- This part presses on a Ø6 mm pin and carries its current into the copper sleeve around it.
- Room, from the middle of the sleeve's recess: Ø7 and ±5.6 mm along the axis. The sleeve's bore is Ø6.1 at both ends of the recess, and the part has to go in through it.
- Pin side play in that bore: 0.05 mm.
- Current: 120 A steady, 3 kA for 20 ms.
- The pin may need at most 15 N of push against this part, at a friction of 0.3.
- Up to 110 °C, for years with the pin in place.
- Tool limit: strip parts with an unbroken rim at both ends cannot be closed into a ring.
- Needed: 200,000 a year.

Contact pressure must last at 110 °C and the metal must conduct, so I take silvered beryllium copper strip, 0.25 mm thick and already hardened. It is stamped in a progressive die, then waisted and closed into a ring.

- Twelve leaves, 1.35 mm wide, dip to a Ø5.7 waist. The pin lifts each by 0.15 mm, three times its side play, so no leaf loses touch.
- Over the 8.4 mm span a leaf, taken as a simple beam, gives about 2.8 N. Twelve of them at a friction of 0.3 make 10 N of push once the pin is past the waist.
- The stress is then 2.8 × 8.4 / 4 / 0.0141 = 420 MPa, well below the strip's 930 MPa yield.
- On its way in the pin also climbs the leaves' slope, 0.35 mm in 4.2 or 0.083. The push then peaks at 12 × 2.8 × (0.3 + 0.083) / (1 − 0.3 × 0.083) = 13 N, within the 15 N limit. A Ø5.6 waist would miss it by 3 N: its leaves give 3.7 N each on a slope of 0.095, and the push peaks at 18 N.
- Eleven ties, 1.1 mm wide, alternate between the ends, as two whole rims cannot be closed. The open seam lets the ring curl small for fitting.
- The ties' bent corners stand 0.04 mm proud of the recess, so they press on the sleeve.
- The two leaves at the seam have one tie each, and their share of a fault current needs a test.

The part in build123d (millimetres):

```python
"""Crown spring. A ring of leaves that dip to a waist at z = 0. At both ends bent ties join them and bear on the sleeve."""

from math import cos, radians, tan
from build123d import *

RECESS_D = 7
CROWN_T, CROWN_L, CROWN_BAND, CROWN_BEND_R, CROWN_PRESS = 0.25, 11, 1.1, 0.6, 0.04
LEAVES, LEAF_W, LEAF_SPAN, WAIST_D = 12, 1.35, 8.4, 5.7  # each leaf presses on the pin with about 2.8 N
LEAF_STEP = 360 / LEAVES
CROWN_CORNER = RECESS_D / 2 + CROWN_PRESS - CROWN_T - CROWN_BEND_R
CROWN_INSIDE = CROWN_CORNER * cos(radians(LEAF_STEP / 2)) + CROWN_BEND_R

with BuildPart() as crown:
    with BuildSketch(Plane.XY.offset(CROWN_L / 2)) as band:
        RegularPolygon(CROWN_INSIDE + CROWN_T, LEAVES, major_radius=False, rotation=LEAF_STEP / 2)
        fillet(band.vertices(), CROWN_BEND_R + CROWN_T)
        offset(amount=-CROWN_T, mode=Mode.SUBTRACT)
        Polygon((0, 0), (RECESS_D, 0), (RECESS_D, RECESS_D * tan(radians(LEAF_STEP))), align=None, mode=Mode.INTERSECT)
    tie = extrude(amount=-CROWN_BAND, mode=Mode.PRIVATE)
    for k in range(LEAVES - 1):
        with Locations(Location((0, 0, k % 2 * (CROWN_BAND - CROWN_L)), (0, 0, (k + 1) * LEAF_STEP))):
            add(tie)
    with BuildSketch(Plane.XZ):
        inside = [(CROWN_INSIDE, CROWN_L / 2), (CROWN_INSIDE, LEAF_SPAN / 2), (WAIST_D / 2, 0),
                  (CROWN_INSIDE, -LEAF_SPAN / 2), (CROWN_INSIDE, -CROWN_L / 2)]
        Polygon(*inside, *[(r + CROWN_T, z) for r, z in reversed(inside)], align=None)
    leaf = extrude(amount=LEAF_W / 2, both=True, mode=Mode.PRIVATE)
    with PolarLocations(0, LEAVES):
        add(leaf)

result = crown.part
```
